Miniature breakers clip to a standard 35 mm rail, and the rail has to stand well clear of the mounting panel behind it. Your piece goes between the two, one for each column of ten breakers.

Work from the rail's centre line and the panel's face. The rail is 425 long with a flat back 27 wide, which must lie 41.5 above the panel. Its slots are 5.3 x 15 at 25 pitch, for M5 screws driven from the front. The panel can have M5 threads where you want them.

On one side, a live busbar's edge is 31.5 from the centre line, 33 to 38 above the panel; keep 12 of air to it. A 1 mm insulating sheet on the panel reaches from the busbar side to 12 past the centre line. The other side is wiring space. A screwdriver may push on the breakers with 100 N, up to 33 to either side of the centre line. Indoors, earthed; 800 a year.

Access and insulation both point one way: stand on the wiring side. A Z section does that with two folds. Its 34 mm top carries the rail, its web drops beyond the insulating sheet's edge, and its foot turns outward, where a screwdriver reaches the three M5 screws. A hat section's second foot would land on the insulating sheet, toward the busbar.

The top's free edge is 17 mm from the centre line, which leaves 14.5 mm to the busbar.

It is 1.5 mm galvanised DX51D, laser cut and folded, so it earths the rail without paint to scrape off. A 100 N push 33 mm to the busbar side acts 49 mm from the web: 4.9 N m, or about 131 MPa if 100 mm of the length shares it.

Two pressed-in M5 nuts under the top, 400 mm apart, match the rail's slot pitch and let the filled rail be fixed from the front.

The model, in OpenSCAD:

```openscad
// Riser. Its web is on the gutter side, away from the bus; the origin is on the pan under the rail.

$fn = 96;

SHEET = 1.5;
CLEAR_M5 = 5.5;  // clearance hole
CLINCH_HOLE_M5 = 6.4;
DEPTH = 125;
BACK_Y = DEPTH - SHEET;
FRONT_Y = 15;
SPACER_LENGTH = 10;
STUD_FLANGE = 1.5;
PAN_Y = BACK_Y - STUD_FLANGE - SPACER_LENGTH - SHEET;
ZED_FOOT = 22;
NOSE_FROM = 44;
RAIL_Y = FRONT_Y + SHEET + 1 + NOSE_FROM;  // the face of the rail's lips
RAIL_HEIGHT = 7.5;
RAIL_PITCH = 25;
RAIL_SLOTS = 17;
RAIL_LENGTH = RAIL_SLOTS * RAIL_PITCH;
RISER_Y = RAIL_Y + RAIL_HEIGHT;
RISER_TOP = 34;
RISER_SCREW_X = 29;
RISER_SCREW_PITCH = 190;
SIDES = [-1, 1];
eps = 0.1;

// A quarter turn or any other arc, as points.
function arc(centre, r, from, to, steps = $fn / 4) =
    [for (i = [0 : steps])
        let (a = from + (to - from) * i / steps)
        centre + r * [cos(a), sin(a)]];

// A Z section: its top lies over the origin, its foot beyond the web, toward x.
module zed(top, height) {
    inner = SHEET;
    outer = inner + SHEET;
    upper = [top / 2 - outer, height - outer];  // centres of the bends
    lower = [top / 2 + inner, outer];
    polygon(concat(
        [[-top / 2, height]],
        arc(upper, outer, 90, 0),
        arc(lower, inner, 180, 270),
        [[top / 2 + ZED_FOOT, SHEET], [top / 2 + ZED_FOOT, 0]],
        arc(lower, outer, 270, 180),
        arc(upper, inner, 0, 90),
        [[-top / 2, height - SHEET]]
    ));
}

module hole(d) {
    translate([0, 0, -eps])
        cylinder(d = d, h = PAN_Y - RISER_Y + 2 * eps);
}

module riser() {
    difference() {
        rotate([90, 0, 0])
            linear_extrude(height = RAIL_LENGTH, center = true)
                zed(RISER_TOP, PAN_Y - RISER_Y);
        for (side = SIDES)
            translate([0, side * (RAIL_LENGTH - RAIL_PITCH) / 2, 0])
                hole(CLINCH_HOLE_M5);
        for (i = [-1 : 1])
            translate([RISER_SCREW_X, i * RISER_SCREW_PITCH, 0])
                hole(CLEAR_M5);
    }
}

riser();
```
